- Holds a landing leg's rubber cushion up against a drone's deck.
- Datum: the axis of the 12 mm leg tube, which runs level. The deck's underside is 20.3 mm above it.
- The cushion is a U round that axis, 17 mm wide and 10 mm thick along the tube. It stands 0.6 mm too tall, and must be squeezed by that much and kept from creeping out along the tube.
- The deck has M3 nuts 15 mm to each side of the axis, for screws 6 mm long.
- The belly leaves an opening of 42 x 15 mm.
- Landing loads go up through the rubber into the deck. This part holds the gear's weight in flight, and up to 60 N across the tube when a skid drags.
- 100 a year.

Since the deck takes the landing itself, this part can be a light strap in PA12. It is a U with 2.5 mm walls that follows the cushion, and a 3.2 mm flange on each side for the screws. Drawing these up squeezes the rubber by its extra 0.6 mm. A 1 mm lip along both edges keeps the cushion in.

A dragging skid pushes the U sideways. If its two legs share 60 N, each bends by 30 x 17.1 = 513 N mm at the flange. The section there is 12 x 2.5 mm with the two 1 x 1 mm lips on its inside, which has a modulus of 10.1 mm³ at the lips' edges. That makes 51 MPa against 48, so two free legs would be too weak. But the round bottom ties them together. It has the same section, with its centre on a radius of 9.6 mm, and passes an upright force from one leg to the other. This takes 30 x 17.1² / 2 / (17.1 + 9.6 x π / 4) = 178 N mm off the moment at each flange. The 335 N mm left make 33 MPa. That counts on the rubber pushing both legs alike, so the part still wants a test at 60 N before it is used.

It is printed on its side, so that the layers run round the U and the pull doesn't part them. At 39 x 12 mm it keeps 1.5 mm from the belly all round.

The model, in build123d:

```python
"""Stirrup. About the axis of the leg tube, here called the hoop, which lies along y; two lips keep the cushion in."""

from build123d import *

UP = (Align.CENTER, Align.CENTER, Align.MIN)
ARM_Z = 230  # a level in the drone, above the ground, from which the deck's is counted
CLEAR = {2: 2.4, 2.5: 2.9, 3: 3.4}  # clearance holes
CLAMP_H = 12
DECK_T = 1.2
LOWER_DECK_Z = ARM_Z - CLAMP_H - DECK_T
POST_FLOOR = 3.2
HOOP_Z = 196.5
CUSHION_W = 17
CUSHION_T = 10
STIRRUP_WALL, STIRRUP_LIP, STIRRUP_SCREWS, STIRRUP_L = 2.5, 1, 30, 39


def cushion_seat(inset, top):
    """A U about the hoop's axis, up to that height: the cushion's outline, less an inset."""
    with BuildSketch() as seat:
        Circle(CUSHION_W / 2 - inset)
        Rectangle(CUSHION_W - 2 * inset, top, align=(Align.CENTER, Align.MIN))
    return seat.sketch


top, wide = LOWER_DECK_Z - HOOP_Z, CUSHION_T + 2 * STIRRUP_LIP
with BuildPart() as stirrup:
    with BuildSketch(Plane.XZ) as outline:
        add(cushion_seat(-STIRRUP_WALL, top))
        with Locations((0, top)):
            Rectangle(STIRRUP_L, POST_FLOOR, align=(Align.CENTER, Align.MAX))
        fillet(outline.vertices().group_by(Axis.Y)[-2].sort_by(Axis.X)[1:3], 1)
        add(cushion_seat(STIRRUP_LIP, top), mode=Mode.SUBTRACT)
    extrude(amount=wide / 2, both=True)
    extrude(Plane.XZ * cushion_seat(0, top), CUSHION_T / 2, both=True, mode=Mode.SUBTRACT)
    with GridLocations(STIRRUP_SCREWS, 0, 2, 1):
        Cylinder(CLEAR[3] / 2, top, align=UP, mode=Mode.SUBTRACT)

result = stirrup.part
```
